We need the outer body of a four-rotor toy, guards included. Datum: the floor under the middle of the rotor square, x forward, z up, in mm.

Rotors turn at (±46.5, ±46.5), 56 across, with the blades around z 31. A wall pressing a guard inward with 10 N must not reach them. The top takes 3 N.

The body stands on four towers at (±7.5, ±20.3), tops at z 26.8, through which 1.4 screws rise 4 mm. Four 2.5 square booms run out at 45°, axes at z 23.5. Inside are a 30 x 30 board with a 13 wide nose out to x 23.5 and its top at z 28.5, wiring up to z 34, and an aerial back to x -42 at that height. A cell socket, 5.9 x 4.5, stands at (0, 20.5) with its top at z 26.6. The cell and the lamps are plugged in from below, and the body must then keep that socket and the board's nose from being pushed up. Four 3 mm lamps with 3.8 rims, two facing forward and two sideways, are put in from below, and their wires need guiding.

The carton allows 215 x 215 x 50. Keep it as light as you can; 100,000 a year.

Guards that hit walls should bend and recover, so I mould the whole body in polypropylene, 0.7 mm thick and open below. Each guard is a channel, 86.6 mm in the bore and 94.8 outside. That puts its outside 19.4 mm from the blade tips. I estimate 12 mm of give at 10 N, still to be tested.

Neighbouring rings merge. The necks between their bores are only 6.4 mm wide, so a zigzag of 0.65 mm ribs keeps them from twisting, and notches in those ribs hold the lamp wires.

The side skirts lean 22°, which lets the mould halves meet inside the six windows a side, without slides. Polypropylene takes glue badly, so each lamp snaps up into a cradle whose 3.4 mm throat closes under its 3.8 rim. An arched canopy clears the wiring and the aerial. Where the booms pass the duct walls, notches leave 0.3 mm of play.

The part in build123d (millimetres):

```python
"""Hull."""

import math
from functools import cache
from build123d import *

UP = (Align.CENTER, Align.CENTER, Align.MIN)
CORNERS = ((1, -1), (1, 1), (-1, 1), (-1, -1))  # front right, front left, rear left, rear right
DRAFT = 1
SNAP_PLAY = 0.1
LEAD_IN = 0.3
PITCH = 46.5
ARMS = (-45, 45, 135, -135)
REACH = PITCH * math.sqrt(2)
BOOM = 2.5
BOOM_Z = 23.5
PILOT = 1.1
SCREW_CLEAR = 1.6
WALL = 0.7
DUCT_R, RING_R, RING_EDGE = 43.3, 47.4, 2.2
DECK_Z, DECK_R_LONG, DECK_R_CROSS = 33, 1100, 470
RIM_Z, RIM_R = 20.6, 1000
BASE_Z, TOP_Z = 12, 50  # the hull's bodies are drawn between these heights, then trimmed
PANEL_FROM, PANEL_WIDE = 35, 80
NOSE_X, NOSE_R, NOSE_EDGE = 98, 88, 8.5
TAIL_X, TAIL_R, TAIL_EDGE = 96, 110, 7
SKIRT_Y, SKIRT_Z, SKIRT_R, SKIRT_LEAN, SKIRT_EDGE = 96.8, 16, 112, 22, 1.5
GRILLE_LONG, GRILLE_SUNK, GRILLE_LIP_Z = 53, 1, 22.6
WINDOWS, WINDOW_PITCH, WINDOW_WIDE, WINDOW_Z, WINDOW_HIGH = 6, 8.8, 5.2, 17.5, 4.6
CANOPY_Z = 26
CANOPY = [(-67, 7, 29.6), (-62, 9.5, 32.6), (-54, 13, 35.5), (-42, 17.5, 38.9), (-28, 20, 42), (-14, 21, 43.7),
          (0, 21, 43.8), (13, 20.5, 42.3), (25, 18.5, 39.4), (35, 15, 35.9), (43, 10.5, 32.2), (48, 8, 29.4)]  # x, half width, top
FIN_SPREAD = 8.5  # degrees between the three tail fins
FIN = [(-79, 29.6, 0, 0.4), (-83, 29.4, 3, 1), (-87, 29.2, 4, 1.5), (-90.8, 28.7, 17, 1.8), (-93.8, 26.8, 50, 1.8), (-95, 23.3, 82, 1.8), (-95.2, 19.5, 89, 1.8)]  # x, z, slope, radius
SCOOP_X, SCOOP_Y, SCOOP_Z, SCOOP_DIP = 76.3, 8.5, 30.5, 7
SCOOP_R, SCOOP_BACK, SCOOP_AHEAD = 4.1, 6, 18.5
DECK_HOLE, DECK_HOLES = 2.4, [(57, 0), (0, 57), (0, -57), (-71, 0)]
HULL_BOSS, HULL_BOSS_X, HULL_BOSS_Y, HULL_BOSS_Z, HULL_PILOT_DEEP = 2.8, 7.5, 20.3, 26.8, 4.8
NOTCH_PLAY = 0.3
RIB, SHUT_OFF = 0.9, 3
SKIRT_RIB_Y, SKIRT_RIB_LONG = 86.4, 12
BRACES, BRACE, BRACE_Z = (42, 49, 56.5, 66), 0.65, 22  # a zigzag of ribs keeps each neck from twisting when a ring is struck
WIRE_SLOT, WIRE_SLOT_DEEP = 0.9, 1.3  # notches that grip the lamp wires
COMB, SIDE_COMB_Y, SIDE_COMB_Z, FRONT_COMB_X, FRONT_COMB_Z = 6, 11, 37.5, 22.8, 35.5  # they carry those wires over the board
BOARD_STOP, KEY_Z = 2.4, 22.2
LAMP = 3
LAMP_LONG = 5.2
LAMP_RIM = 3.8
LAMP_RIM_HIGH = 1
CRADLE, CRADLE_BACK, CRADLE_AHEAD, CRADLE_DROP, CRADLE_BEAD, CRADLE_BEAD_LONG = 5.4, 0.8, 2, 2.2, 0.2, 0.5
HEADLAMP_X, HEADLAMP_Z = 75.5, 27.6
SIDE_LAMP_Y, SIDE_LAMP_Z = 80, 22.6
HEADLAMPS = [Pos(HEADLAMP_X, side * SCOOP_Y, HEADLAMP_Z) for side in (-1, 1)]
SIDE_LAMPS = [Location((0, side * SIDE_LAMP_Y, SIDE_LAMP_Z), side * 90) for side in (-1, 1)]
HUB_SOCKET_TOP = 26.3
COLLAR_Y = 20.5
COLLAR_STOP_X = 2.5
BOARD_PAD_FITTED = 1.4
BOARD_THICK = 0.8
BOARD_Z = HUB_SOCKET_TOP + BOARD_PAD_FITTED
BOARD_TOP = BOARD_Z + BOARD_THICK
CELL_SOCKET = (5.9, 4.5, 6)


def tan(angle):
    return math.tan(math.radians(angle))


def cos(angle):
    return math.cos(math.radians(angle))


@cache
def under_deck(inset):
    """All that lies under the deck, which is crowned both ways."""
    span = 110
    fall = span**2 / (2 * (DECK_R_CROSS - inset))
    edge = DECK_Z - inset - fall
    axis = Axis((0, 0, DECK_Z - DECK_R_LONG), (0, 1, 0))
    with BuildPart() as part:
        with BuildSketch(Plane.YZ):
            with BuildLine():
                Bezier((-span, edge), (0, edge + 2 * fall), (span, edge))
                Polyline((span, edge), (span, 0), (-span, 0), (-span, edge))
            make_face()
        revolve(axis=axis, revolution_arc=14)
    return part.part.rotate(axis, -7)


@cache
def under_rim():
    """All that lies under the hull's arched lower rim."""
    span = 140
    edge = RIM_Z - RIM_R + math.sqrt(RIM_R**2 - span**2)
    with BuildPart() as part:
        with BuildSketch(Plane.YZ):
            with BuildLine():
                ThreePointArc((-span, edge), (0, RIM_Z), (span, edge))
                Polyline((span, edge), (span, -20), (-span, -20), (-span, edge))
            make_face()
        extrude(amount=span, both=True)
    return part.part


def drum(centre, r, lean, z=RIM_Z, seam=0):
    """An upright round of radius r at height z, whose wall leans inward."""
    with BuildPart() as part:
        with Locations(Location((*centre, BASE_Z), (0, 0, seam))):
            Cone(r + (z - BASE_Z) * tan(lean), r - (TOP_Z - z) * tan(lean), TOP_Z - BASE_Z, align=UP)
    return part.part


def shoulder(body, place, wide, edge, inset):
    """The part of a drum that lies ahead of place and under the deck, with its top edge rounded."""
    with BuildPart() as part:
        add(body)
        with Locations(place):
            Box(PANEL_WIDE, wide, TOP_Z, align=(Align.MIN, Align.CENTER, Align.MIN), mode=Mode.INTERSECT)
        add(under_deck(inset), mode=Mode.INTERSECT)
        fillet(part.faces().filter_by(GeomType.CONE)[0].edges().sort_by(lambda e: e.center().Z)[-1], edge)
    return part.part


def canopy(inset):
    """A hump along x through half-elliptic sections that spring from under the deck."""
    with BuildPart() as part:
        for k, (x, half, top) in enumerate(CANOPY):
            a, b = CANOPY[max(k - 1, 0)], CANOPY[min(k + 1, len(CANOPY) - 1)]
            crown = inset * math.hypot(1, (b[2] - a[2]) / (b[0] - a[0]))
            with BuildSketch(Plane.YZ.offset(x)):
                with BuildLine():
                    arch = EllipticalCenterArc((0, CANOPY_Z), half - inset, top - CANOPY_Z - crown, start_angle=0, arc_size=180)
                    Line(arch @ 1, arch @ 0)
                make_face()
        loft()
    return part.part


def skirt_centre(side):
    return (0, side * (SKIRT_Y - SKIRT_R))


def grille_radius(z, inset=0):
    return SKIRT_R - GRILLE_SUNK - inset / cos(SKIRT_LEAN) - (z - SKIRT_Z) * tan(SKIRT_LEAN)


def grille_recess(side, inset):
    """The sunk band of a side skirt, under an upright lip."""
    with BuildPart() as part:
        with Locations((0, side * SKIRT_Y, 0)):
            Box(GRILLE_LONG + 2 * inset, 24, TOP_Z - 5, align=UP)
        with Locations((0, 0, BASE_Z + 1)):
            Box(80, 240, 20, align=UP, mode=Mode.INTERSECT)
        add(drum(skirt_centre(side), grille_radius(SKIRT_Z, inset), SKIRT_LEAN, SKIRT_Z), mode=Mode.SUBTRACT)
        add(drum(skirt_centre(side), grille_radius(GRILLE_LIP_Z) - inset, 3, GRILLE_LIP_Z), mode=Mode.SUBTRACT)
    return part.part


def scoop(side, inset):
    """The egg-shaped hollow in front of a headlamp."""
    with BuildPart() as part:
        with BuildSketch():
            with BuildLine():
                ahead = EllipticalCenterArc((SCOOP_BACK, 0), SCOOP_AHEAD + inset, SCOOP_R + inset, start_angle=0, arc_size=90)
                back = EllipticalCenterArc((SCOOP_BACK, 0), SCOOP_BACK + inset, SCOOP_R + inset, start_angle=90, arc_size=90)
                Line(back @ 1, ahead @ 0)
            make_face()
        revolve(axis=Axis.X)
    return Pos(SCOOP_X, side * SCOOP_Y, SCOOP_Z) * Rot(0, SCOOP_DIP, 0) * Rot(90, 0, 0) * part.part


@cache
def hull_body(inset):
    """Deck, rings, panels and canopy as one solid, inset from the outer skin."""
    ring_top, panel_top = inset - 0.02, inset - 0.05  # the shoulders stand a hair proud until the deck trims them
    rings = [shoulder(drum((sx * PITCH, sy * PITCH), RING_R - inset, DRAFT, seam=arm + 180), Location((sx * PITCH, sy * PITCH), arm), 3 * RING_R, RING_EDGE - inset, ring_top)
             for (sx, sy), arm in zip(CORNERS, ARMS)]
    nose = shoulder(drum((NOSE_X - NOSE_R, 0), NOSE_R - inset, DRAFT, seam=180), Location((PANEL_FROM, 0), 0), PANEL_WIDE, NOSE_EDGE - inset, panel_top)
    tail = shoulder(drum((TAIL_R - TAIL_X, 0), TAIL_R - inset, DRAFT), Location((-PANEL_FROM, 0), 180), PANEL_WIDE, TAIL_EDGE - inset, panel_top)
    sides = [shoulder(drum(skirt_centre(side), SKIRT_R - inset / cos(SKIRT_LEAN), SKIRT_LEAN, SKIRT_Z), Location((0, side * PANEL_FROM), side * 90), PANEL_WIDE, SKIRT_EDGE - inset, panel_top)
             for side in (1, -1)]
    with BuildPart() as part:
        with Locations((0, 0, BASE_Z)):
            Box(2 * PITCH, 2 * PITCH, DECK_Z + 2 - BASE_Z, align=UP)
        add([nose, tail, *sides])
        add(rings)
        add(under_deck(inset), mode=Mode.INTERSECT)
        add(canopy(inset))
        add([drum((sx * PITCH, sy * PITCH), DUCT_R + inset, -DRAFT, seam=arm) for (sx, sy), arm in zip(CORNERS, ARMS)], mode=Mode.SUBTRACT)
        add([grille_recess(side, inset) for side in (1, -1)], mode=Mode.SUBTRACT)
        add([scoop(side, inset) for side in (1, -1)], mode=Mode.SUBTRACT)
        add([tail_fin(k * FIN_SPREAD, inset) for k in (-1, 0, 1)])
    return part.part


def tail_fin(turn, inset):
    """A fin that grows out of the deck and runs down over the tail's shoulder."""
    with BuildPart() as part:
        for x, z, slope, radius in [row for row in FIN if row[3] > inset]:
            with BuildSketch(Plane((x, 0, z), x_dir=(cos(90 - slope), 0, -cos(slope)), z_dir=(-cos(slope), 0, -cos(90 - slope)))):
                Circle(radius - inset)
        loft()
    return part.part.rotate(Axis((TAIL_R - TAIL_X, 0, 0), (0, 0, 1)), turn)


def deck_z(x, y):
    return DECK_Z - x**2 / (2 * DECK_R_LONG) - y**2 / (2 * DECK_R_CROSS)


def lamp_hollow():
    """The room for a lamp that points along x, open downward; two beads close under its rim"""
    r, groove, bead = (LAMP + SNAP_PLAY) / 2, (LAMP_RIM + SNAP_PLAY) / 2, LAMP_RIM / 2 - CRADLE_BEAD
    dome, back = LAMP_LONG - LAMP / 2, -CRADLE_BACK - LEAD_IN
    with BuildPart() as part:
        with BuildSketch() as plan:
            with Locations((dome, 0)):
                Circle(r)
                Rectangle(dome - back, 2 * r, align=(Align.MAX, Align.CENTER))
        extrude(amount=-CRADLE_DROP - 1, taper=-DRAFT)
        revolve(split(plan.sketch, Plane.ZX, mode=Mode.PRIVATE), Axis.X, 180)
        with BuildSketch(Plane.YZ.offset(-SNAP_PLAY / 2)):
            Circle(groove)
            with Locations((0, -CRADLE_DROP + 2 * LEAD_IN)):
                Rectangle(2 * bead, CRADLE_DROP - 2 * LEAD_IN, align=(Align.CENTER, Align.MIN))
                Trapezoid(2 * bead + 3 * LEAD_IN, 3 * LEAD_IN, 90 - math.degrees(math.atan(0.5)), align=(Align.CENTER, Align.MAX))
        extrude(amount=CRADLE_BEAD_LONG)
        with BuildSketch(Plane.YZ.offset(CRADLE_BEAD_LONG - SNAP_PLAY / 2)):
            Circle(groove)
            Rectangle(2 * groove, CRADLE_DROP + LEAD_IN, align=(Align.CENTER, Align.MAX))
        extrude(amount=LAMP_RIM_HIGH + SNAP_PLAY - CRADLE_BEAD_LONG)
    return part.part


def lamp_hollows(places):
    return [place * lamp_hollow() for place in places]


def neck_braces():
    """Ribs that run from wall to wall of the nose's neck, to and fro"""
    ends = [Vector(x, (-1) ** k * (PITCH - math.sqrt((DUCT_R + WALL / 2) ** 2 - (x - PITCH) ** 2))) for k, x in enumerate(BRACES)]
    with BuildPart() as part:
        for a, b in zip(ends, ends[1:]):
            with BuildSketch(Plane.XY.offset(BRACE_Z)):
                with Locations((a + b) / 2):
                    Rectangle((b - a).length + 2 * WALL, BRACE, rotation=math.degrees(math.atan2(b.Y - a.Y, b.X - a.X)))
            extrude(amount=TOP_Z - BRACE_Z, taper=-DRAFT / 2)
        with Locations((PITCH, 0, BRACE_Z)):
            Box(PITCH, WIRE_SLOT, WIRE_SLOT_DEEP, align=UP, mode=Mode.SUBTRACT)
    return part.part


def hull_fittings():
    """Bosses, lamp cradles, stops and ribs that hang from the deck"""
    with BuildPart() as part:
        with Locations((0, 0, HULL_BOSS_Z)):  # screw bosses
            with GridLocations(2 * HULL_BOSS_X, 2 * HULL_BOSS_Y, 2, 2):
                Cone(HULL_BOSS / 2, HULL_BOSS / 2 + 10 * tan(DRAFT), 10, align=UP)
                Cylinder(PILOT / 2, HULL_PILOT_DEEP, align=UP, mode=Mode.SUBTRACT)
                Cone(SCREW_CLEAR / 2, PILOT / 2, LEAD_IN, align=UP, mode=Mode.SUBTRACT)
        for place in HEADLAMPS + SIDE_LAMPS:  # lamp cradles
            with BuildSketch(Plane(place * Pos(-CRADLE_BACK, 0, -CRADLE_DROP))):
                Rectangle(CRADLE_BACK + CRADLE_AHEAD, CRADLE, align=(Align.MIN, Align.CENTER))
            extrude(amount=8, taper=-DRAFT)
        add(lamp_hollows(SIDE_LAMPS), mode=Mode.SUBTRACT)
        with BuildSketch(Plane.XY.offset(HULL_BOSS_Z)):  # two stops keep the cell socket in its collar
            with Locations((COLLAR_STOP_X, COLLAR_Y), (-COLLAR_STOP_X, COLLAR_Y)):
                Rectangle(RIB, CELL_SOCKET[1])
        extrude(amount=10, taper=-DRAFT / 2)
        with BuildSketch(Plane.XY.offset(KEY_Z)):  # a hull that is turned about stands on that socket with this key, out of the screws' reach
            with Locations((COLLAR_STOP_X, -COLLAR_Y)):
                Rectangle(RIB, CELL_SOCKET[1])
        extrude(amount=15, taper=-DRAFT / 2)
        with BuildSketch(Plane.XY.offset(BOARD_TOP + SNAP_PLAY)):  # two stops back the board's nose while the lamps are plugged in
            with Locations((FRONT_COMB_X, 0)):
                with GridLocations(0, COMB + BOARD_STOP - RIB, 1, 2):
                    Rectangle(RIB, BOARD_STOP)
        extrude(amount=13, taper=-DRAFT / 2)
        for place in (Pos(FRONT_COMB_X, 0, FRONT_COMB_Z), *[Location((0, side * SIDE_COMB_Y, SIDE_COMB_Z), 90) for side in (1, -1)]):  # combs
            with BuildSketch(Plane(place)):
                Rectangle(BRACE, COMB)
            extrude(amount=6, taper=-DRAFT / 2)
            with Locations(place):
                Box(2 * RIB, WIRE_SLOT, WIRE_SLOT_DEEP, align=UP, mode=Mode.SUBTRACT)
        with PolarLocations(0, 4):
            add(neck_braces())
        with BuildSketch(Plane.XY.offset(WINDOW_Z)):  # a rib ties each skirt to the deck
            with PolarLocations(SKIRT_RIB_Y + SKIRT_RIB_LONG / 2, 2, 90):
                Rectangle(SKIRT_RIB_LONG, BRACE)
        extrude(amount=10, taper=-DRAFT / 2)
    return part.solids()


@cache
def hull_room():
    """The hollow under the skin"""
    with BuildPart() as part:
        add(hull_body(WALL))
        add(hull_fittings(), mode=Mode.SUBTRACT)
    return part.part


def boom_notches():
    """Where the booms pass the duct walls"""
    with BuildPart() as part:
        with BuildSketch(Plane.XY.offset(BOOM_Z + BOOM / 2 + NOTCH_PLAY)):
            with PolarLocations(REACH - DUCT_R - WALL / 2, 4, 45):
                Rectangle(3, BOOM + 2 * NOTCH_PLAY)
        extrude(amount=-6, taper=-3)
    return part.part


def skirt_windows(side):
    step = math.degrees(WINDOW_PITCH / SKIRT_R)
    with BuildPart() as part:
        with Locations((*skirt_centre(side), WINDOW_Z)):
            with PolarLocations(grille_radius(WINDOW_Z + WINDOW_HIGH / 2, WALL / 2), WINDOWS, side * 90 - step * (WINDOWS - 1) / 2, step * WINDOWS):
                Box(4, WINDOW_WIDE, WINDOW_HIGH, align=UP)
    return part.part


def deck_holes():
    with BuildPart() as part:
        with Locations(*[(x, y, deck_z(x, y)) for x, y in DECK_HOLES]):
            Cone(DECK_HOLE / 2 - 2 * WALL * tan(SHUT_OFF), DECK_HOLE / 2 + 2 * WALL * tan(SHUT_OFF), 4 * WALL)
    return part.part


with BuildPart() as hull:
    add(hull_body(0))
    add(under_rim(), mode=Mode.SUBTRACT)
    add(hull_room(), mode=Mode.SUBTRACT)
    add([skirt_windows(1), skirt_windows(-1), boom_notches(), deck_holes(), *lamp_hollows(HEADLAMPS)], mode=Mode.SUBTRACT)

result = hull.part
```
